The left body of a folding binocular (20,000 a year) holds one eye's optics in line, dry and dark, and takes a 100 N axial pull from 10 mm strap webbing. In millimetres from the instrument's front end, it receives an objective cell (thread 56x0.75 at 11 to 19, seal bore 54.4 up to 29.1), a lens carrier sliding in a 42 bore (60 to 78), its sealed 4 mm rod 17.6 off axis towards the hinge from 84, the rod's arm (94.5 to 106), a prism cage seated at 109 in a 34 bore with three M2.5 setting screws and a gas plug at 112.2, and an eyepiece (thread 37x0.75 up to 150). The hinge axis lies 38 inward and 12 up; the body turns there on a sleeve, 11 in front and 14 behind, between washers at 95 and 108.5, round the other body's 6.5 knuckle at 98.5. The bodies fold by 43 degrees, until their shoulders meet, and each wears rubber armour 1.2 to 1.7 thick.

Tube, hinge arm and strap lug have to be one stiff piece, so I die-cast them in A380 aluminium and machine only the fits. The bores open both ways from a 22 mm diaphragm in front of the prism seat, so one core draws forward and one backward. A third slide forms the gap of the fork. Between 36 and 60 mm the cast bore narrows in steps, painted matt black against glare.

The fork has two prongs, 13.5 mm over all, reamed in line. Draft thins them from 3.2 mm to about 3.0 at the hinge axis. The strap pulls 63 mm from that axis: 100 x 63.4/10.5 = 600 N on each prong. It pulls on the front one, which has 3.5 mm of metal round its bore, so 600/(2 x 3.5 x 3) = 29 MPa of direct stress, against a yield near 160.

The arm's pocket opens downward, so the die halves form it without another slide.

The model, in FreeCAD:

```python
"""Left barrel."""

import FreeCAD as App
import Part
from FreeCAD import Vector
from math import atan2, cos, degrees, radians, sin, tan


def slope(angle):
    return tan(radians(angle))


EDGE = 0.3
LEAD_IN = 20  # cones that seals enter by
DRAFT = 1
CORE_DRAFT = 1.5
STOCK = 0.4  # left on cast faces that are machined
WAIST = [(1.5, 30.9, 1.2), (12, 30.8, 1.2), (26, 30.5, 1.4), (42, 29.4, 1.7), (58, 27.3, 1.7), (74, 25, 1.7), (90, 23.2, 1.7), (106, 22.4, 1.7), (122, 22.2, 1.7)]  # station, radius, rubber
_, REAR_R, SKIN = WAIST[-1]
BARREL_LINE = [(x, r - skin) for x, r, skin in WAIST]
X_BARREL = 3
X_BARREL_END = 150
X_LUG, LUG_THICK, LUG_OUT, LUG_BASE, LUG_TIP = 138.8, 3.4, 26.4, 19, 13.5
STRAP_SLOT, STRAP_AT = (2.2, 11), 23.4  # for 10 mm webbing
CELL_THREAD, NOSE_THREAD, CELL_SEAT_D, GUIDE_D, DIAPHRAGM_D = (56, 0.75), (37, 0.75), 54.4, 42, 22
X_CELL_SEAT, X_GUIDE, X_GUIDE_END, X_GLAND, X_DIAPHRAGM, X_CAGE, X_CHAMBER = 29.1, 60, 78, 84, 106.5, 109, 117
BARREL_FRONT_BORE = [(56.2, 8), (CELL_THREAD[0], 8, 0.1), (CELL_THREAD[0] - CELL_THREAD[1], 1.5, 0), (CELL_SEAT_D, 8.6, 0.45, LEAD_IN),
                     (GUIDE_D, X_GUIDE_END - X_CELL_SEAT, 0), (GUIDE_D - 1, X_GLAND - X_GUIDE_END, 0)]
BARREL_REAR_BORE = [(34, X_CHAMBER - X_CAGE, 0), (NOSE_THREAD[0] - NOSE_THREAD[1], 25.5, 0), (NOSE_THREAD[0], 7.5, 0)]
BAFFLES = [(36, 26), (36, 25.3), (42, 25.1), (42, 24.5), (48, 24.3), (48, 23.7), (54, 23.5), (54, 22.8), (X_GUIDE, 22.6), (X_GUIDE, 20.7)]  # matt black steps against glare
FRONT_CORE = [(X_BARREL, 27.2), (X_CELL_SEAT, 26.7), (X_CELL_SEAT + 1, 26.2), *BAFFLES, (X_GUIDE_END, 20.3), (92, 19), (X_DIAPHRAGM, 18.2)]
REAR_CORE = [(X_CAGE + STOCK, 16.5), (X_CHAMBER, 16.7), (X_CHAMBER + 1, 17.2), (X_BARREL_END + STOCK, 17.8)]
HALF_SPAN, RISE, FOLD = 38, 12, 43  # eye spacing 76 open, 61.9 shut, where the armours all but touch
DROOP = degrees(atan2(RISE, HALF_SPAN))
X_BRIDGE, X_BRIDGE_END, SHROUD_R, WEB_TOP = 91.3, 109.3, 16.5, 14.5
KNUCKLE_R, RECESS_R, KNUCKLE, PRONG, PRONG_GAP = 9, 9.2, 6.5, 3.2, 0.3
HINGE_BORES = (11, 12, 14)
CORING, CORING_ANGLES = (12.8, 2.8, 11), (112, 160)  # radius, width and depth of the hollow in the shroud
KEYED_WASHER = 0.8
DISC_FITTED = 0.9
TENSION_NUT = 2
X_FORK = X_BRIDGE + TENSION_NUT + DISC_FITTED + KEYED_WASHER
X_KNUCKLE = X_FORK + PRONG + PRONG_GAP
X_FORK_END = X_KNUCKLE + KNUCKLE + PRONG_GAP + PRONG
ROD_R = 17.6
ROD_D = 4
X_ARM = 95
ROD_AT = (ROD_R * cos(radians(DROOP)), ROD_R * sin(radians(DROOP)))
GLAND_D, GLAND_MOUTH, X_POCKET, X_POCKET_END = 7.4, 4.7, 94.5, 106
POCKET_IN, POCKET_TOP, POCKET_R, LEG_SLOT_IN, FLAT_IN = 14.1, 11.5, 11.4, 24.8, 12
CAGE_R = 16.4
CAGE_LAND = 1
COLLIMATOR = (2.5, 0.45)
COLLIMATOR_TIP_R = 15.2
COLLIMATOR_TIP_D = 1.9
X_COLLIMATOR = X_CAGE + CAGE_LAND + CAGE_R - COLLIMATOR_TIP_R + COLLIMATOR_TIP_D / 2
COLLIMATOR_ANGLES, PLUG_ANGLE = (90, 210, 330), 270
ORIGIN, X_AXIS = Vector(0, 0, 0), Vector(1, 0, 0)


def length(steps):
    return sum(step[1] for step in steps)


def outline(steps):
    """The (diameter, z) corners of a row of bored steps, each outside corner chamfered."""
    points, z = [], 0
    for k, (d, long, *own) in enumerate(steps):
        edge, angle = (*own, *(EDGE, 45)[len(own):])
        front, rear = (min(edge, max(0, (steps[n][0] - d) / 2)) if 0 <= n < len(steps) else edge for n in (k - 1, k + 1))
        points += [(d + 2 * front, z), (d, z + front / slope(angle)), (d, z + long - rear), (d + 2 * rear, z + long)]
        z += long
    return list(dict.fromkeys((round(d, 4), round(z, 4)) for d, z in points))


def polygon_face(points):
    return Part.Face(Part.makePolygon([*points, points[0]]))


def spin(points, at=(0, 0), angle=0):
    """Revolves a polygon of (x, radius) points, drawn at an angle from +y, about the line along x through (y, z)."""
    out = Vector(0, cos(radians(angle)), sin(radians(angle)))
    face = polygon_face([Vector(x, *at) + out * r for x, r in points])
    return face.revolve(Vector(0, *at), X_AXIS, 360)


def round_core(r, x, x_end, draft, at):
    """A round core from x to x_end, which narrows by the draft on its way."""
    r_end = r - abs(x_end - x) * slope(draft)
    return spin([(x, 0), (x, r), (x_end, r_end), (x_end, 0)], at)


def post(d, x, x_end, at):
    return round_core(d / 2, x, x_end, 0, at)


def radial_post(d, long, angle, r, x):
    """A post at the station x that points outward from the radius r."""
    out = Vector(0, cos(radians(angle)), sin(radians(angle)))
    return Part.makeCylinder(d / 2, long, Vector(x, 0, 0) + out * r, out)


def prism(points, x, x_end):
    """A polygon of (y, z) points, extruded between two stations."""
    return polygon_face([Vector(x, y, z) for y, z in points]).extrude(Vector(x_end - x, 0, 0))


def wedge(x0, x1, z, draft):
    """All that lies between two stations, which close in by the draft above the height z."""
    lean = 40 * slope(draft)
    corners = [(x0 - lean, z - 40), (x1 + lean, z - 40), (x1 - lean, z + 40), (x0 + lean, z + 40)]
    return polygon_face([Vector(x, -60, h) for x, h in corners]).extrude(Vector(0, 120, 0))


def rounded(centres, r):
    """The wire at the distance r around a row of points, which lie in a plane across x."""
    edges = []
    count = len(centres)
    for k in range(count):
        a, b, c = (centres[(k + n) % count] for n in range(3))
        along, onward = (b - a).normalize(), (c - b).normalize()
        side, next_side = along.cross(X_AXIS) * r, onward.cross(X_AXIS) * r
        corner = (along - onward).normalize() * r
        edges.append(Part.LineSegment(a + side, b + side).toShape())
        edges.append(Part.Arc(b + side, b + corner, b + next_side).toShape())
    return Part.Wire(edges)


def pocket_section(inner):
    """The room for the focus arm, open downward and slanted on the hinge side."""
    wall = lambda z: HALF_SPAN - POCKET_R / cos(radians(DROOP)) + (RISE - z) * slope(DROOP)
    low = -REAR_R
    return [(inner, POCKET_TOP), (inner - (POCKET_TOP - low) * slope(DRAFT), low), (wall(low), low), (wall(POCKET_TOP), POCKET_TOP)]


def arm_pocket():
    """The pocket in the bridge, and the slot that the arm leaves it by."""
    pocket = prism(pocket_section(POCKET_IN), 0, X_BARREL_END).common(wedge(X_POCKET, X_POCKET_END, POCKET_TOP, CORE_DRAFT))
    top = [e for e in pocket.Edges if e.CenterOfMass.z > POCKET_TOP - 0.1]
    top.sort(key=lambda e: e.CenterOfMass.y)
    pocket = pocket.makeFillet(0.8, top[:-1])  # all but the edge on the hinge side
    return pocket.fuse(prism(pocket_section(LEG_SLOT_IN), X_POCKET_END - 1, X_BRIDGE_END + 1))


def fork_gap():
    """The room between the prongs of the left barrel, which a third slide forms."""
    def at(y, z):
        return Vector(X_FORK, HALF_SPAN + y, RISE + z)

    sides = Part.makePolygon([at(0, -RECESS_R), at(SHROUD_R, -RECESS_R), at(SHROUD_R, RECESS_R), at(0, RECESS_R)])
    arc = Part.Arc(at(0, RECESS_R), at(-RECESS_R, 0), at(0, -RECESS_R)).toShape()
    room = Part.Face(Part.Wire([*sides.Edges, arc])).extrude(Vector(X_FORK_END - X_FORK, 0, 0))
    prongs = wedge(X_FORK + PRONG, X_FORK_END - PRONG, RECESS_R - HALF_SPAN, CORE_DRAFT)
    return room.common(prongs.rotated(ORIGIN, X_AXIS, 90))


def arc_slot(x, radius, width, start, end):
    """Draws a slot along an arc about the hinge, at the station x."""
    def at(r, angle, along=0):
        a = radians(angle)
        return Vector(x, HALF_SPAN + r * cos(a) - along * sin(a), RISE + r * sin(a) + along * cos(a))

    inner, outer, middle = radius - width / 2, radius + width / 2, (start + end) / 2
    arcs = [
        Part.Arc(at(inner, start), at(inner, middle), at(inner, end)),
        Part.Arc(at(inner, end), at(radius, end, width / 2), at(outer, end)),
        Part.Arc(at(outer, end), at(outer, middle), at(outer, start)),
        Part.Arc(at(outer, start), at(radius, start, -width / 2), at(inner, start)),
    ]
    return Part.Wire([arc.toShape() for arc in arcs])


def front_core():
    """What the front slide of the die leaves hollow in the tube, clear of the bridge and the gland."""
    corners = [(X_BRIDGE + 1, FLAT_IN + 0.4), (X_CAGE, FLAT_IN), (X_CAGE, 30), (X_BRIDGE - 1, 30)]
    flat = polygon_face([Vector(x, y, -30) for x, y in corners]).extrude(Vector(0, 0, 60))
    deep = X_POCKET - X_GLAND
    out = Vector(0, *ROD_AT).normalize() * GLAND_D
    sections = []
    for x, r in ((X_GLAND, GLAND_D / 2), (X_POCKET, GLAND_D / 2 + deep * slope(CORE_DRAFT))):
        rod = Vector(x, *ROD_AT)
        sections.append(rounded([rod, rod + out], r))
    gland = Part.makeLoft(sections, True, True)
    return spin([(X_BARREL, 0), *FRONT_CORE, (X_DIAPHRAGM, 0)], angle=DROOP).cut(flat).cut(gland)


def shroud_coring():
    """The hollow in the shroud, open to the rear."""
    radius, width, deep = CORING
    small = arc_slot(X_BRIDGE_END - deep, radius, width, *CORING_ANGLES)
    large = arc_slot(X_BRIDGE_END, radius, width + 2 * deep * slope(CORE_DRAFT), *CORING_ANGLES)
    return Part.makeLoft([small, large], True, True)


def strap_slot():
    wide, high = STRAP_SLOT
    spread = LUG_THICK * slope(CORE_DRAFT)
    y, z = wide / 2 - 0.9, high / 2 - 0.9
    sections = []
    for x, r in ((X_LUG - LUG_THICK / 2, 0.9), (X_LUG + LUG_THICK / 2, 0.9 + spread)):
        centres = [Vector(x, -STRAP_AT + a, b) for a, b in ((-y, -z), (y, -z), (y, z), (-y, z))]
        sections.append(rounded(centres, r))
    return Part.makeLoft(sections, True, True)


def bridge():
    foot = (HALF_SPAN - RISE * slope(FOLD / 2), 0)  # the shoulders meet here when shut
    front, rear, edge = X_BRIDGE + 0.3, X_BRIDGE_END - 0.3, 0.7
    shroud = spin(
        [(front - 1, 0), (front - 1, SHROUD_R - edge - 1), (front + edge, SHROUD_R), (rear - edge, SHROUD_R), (rear + 1, SHROUD_R - edge - 1), (rear + 1, 0)],
        (HALF_SPAN, RISE),
    )
    web = Part.makeBox(X_BARREL_END, HALF_SPAN, WEB_TOP)
    seam = [(HALF_SPAN, RISE + RECESS_R), (HALF_SPAN - SHROUD_R * slope(DRAFT), RISE + RECESS_R + SHROUD_R)]
    return (
        shroud.fuse(web)
        .common(prism([(FLAT_IN, 0), foot, (HALF_SPAN, RISE), *seam, (FLAT_IN, seam[1][1])], 0, X_BARREL_END))
        .common(wedge(X_BRIDGE, X_BRIDGE_END, 0, DRAFT))
    )


def lug():
    loop = [(-LUG_OUT, -LUG_TIP / 2), (-17, -LUG_BASE / 2), (-17, LUG_BASE / 2), (-LUG_OUT, LUG_TIP / 2), (-LUG_OUT - 0.3, 0)]
    half = wedge(X_LUG - LUG_THICK / 2, X_LUG + LUG_THICK / 2, 0, CORE_DRAFT)
    body = prism(loop, 0, X_BARREL_END)
    body = body.makeFillet(1.5, [e for e in body.Edges if abs(e.CenterOfMass.y + LUG_OUT) < 0.1])
    return body.common(half).common(half.rotated(ORIGIN, X_AXIS, 180))


def barrel_outside():
    """What the two halves of the die enclose, for a barrel with its hinge toward +y."""
    line = [Vector(x, 0, r) for x, r in BARREL_LINE]
    waist = Part.BSplineCurve()
    waist.interpolate(Points=line, InitialTangent=X_AXIS, FinalTangent=X_AXIS)
    rest = Part.makePolygon([
        line[-1],
        Vector(X_BARREL_END, 0, REAR_R - SKIN),
        Vector(X_BARREL_END, 0, 0),
        Vector(WAIST[0][0], 0, 0),
        line[0],
    ])
    tube = Part.Face(Part.Wire([waist.toShape(), *rest.Edges])).revolve(ORIGIN, X_AXIS, 360)
    return (
        tube.cut(Part.makeBox(2 * X_BARREL, 80, 80, Vector(-X_BARREL, -40, -40)))
        .fuse(bridge())
        .fuse(lug())
        .fuse(post(2 * KNUCKLE_R, X_FORK, X_FORK_END + STOCK, HINGE_AT))
        .cut(arm_pocket())
        .removeSplitter()
    )


HINGE_AT = (HALF_SPAN, RISE)
front_bore, _, rear_bore = HINGE_BORES

part = barrel_outside().cut(front_core())
for r, deep, taper in ((ROD_D / 2 - 0.25, X_POCKET - X_GLAND - 2, CORE_DRAFT), (GLAND_MOUTH / 2, 2, LEAD_IN)):
    part = part.cut(round_core(r, X_GLAND, X_GLAND + deep, taper, ROD_AT))
part = part.cut(
    spin([(X_DIAPHRAGM, 0), (X_DIAPHRAGM, DIAPHRAGM_D / 2), (REAR_CORE[0][0], DIAPHRAGM_D / 2 + 0.2), *REAR_CORE, (X_BARREL_END + STOCK, 0)])
)
for x, x_mouth, bore in ((X_FORK, X_BRIDGE, front_bore), (X_FORK_END + STOCK, X_BRIDGE_END, rear_bore)):
    part = part.cut(round_core(RECESS_R, x, x_mouth, -CORE_DRAFT, HINGE_AT))
    part = part.cut(round_core(bore / 2 - 0.3, x, X_KNUCKLE + KNUCKLE / 2, CORE_DRAFT, HINGE_AT))
part = part.cut(shroud_coring()).cut(strap_slot()).cut(fork_gap())

for x, bore in ((X_BARREL, BARREL_FRONT_BORE), (X_CAGE, BARREL_REAR_BORE)):
    part = part.cut(spin([(x, 0), *((x + z, d / 2) for d, z in outline(bore)), (x + length(bore), 0)]))
for d, x in ((front_bore, X_FORK), (rear_bore, X_KNUCKLE + KNUCKLE), (2 * RECESS_R, X_FORK_END)):  # reamed in line and spot-faced
    part = part.cut(post(d, x, X_BRIDGE_END, HINGE_AT))
part = part.cut(post(ROD_D, X_GLAND, X_ARM, ROD_AT))
for angle in (*COLLIMATOR_ANGLES, PLUG_ANGLE):
    part = part.cut(radial_post(COLLIMATOR[0], 8, angle, COLLIMATOR_TIP_R, X_COLLIMATOR))

result = part.removeSplitter()
Part.show(result)
```
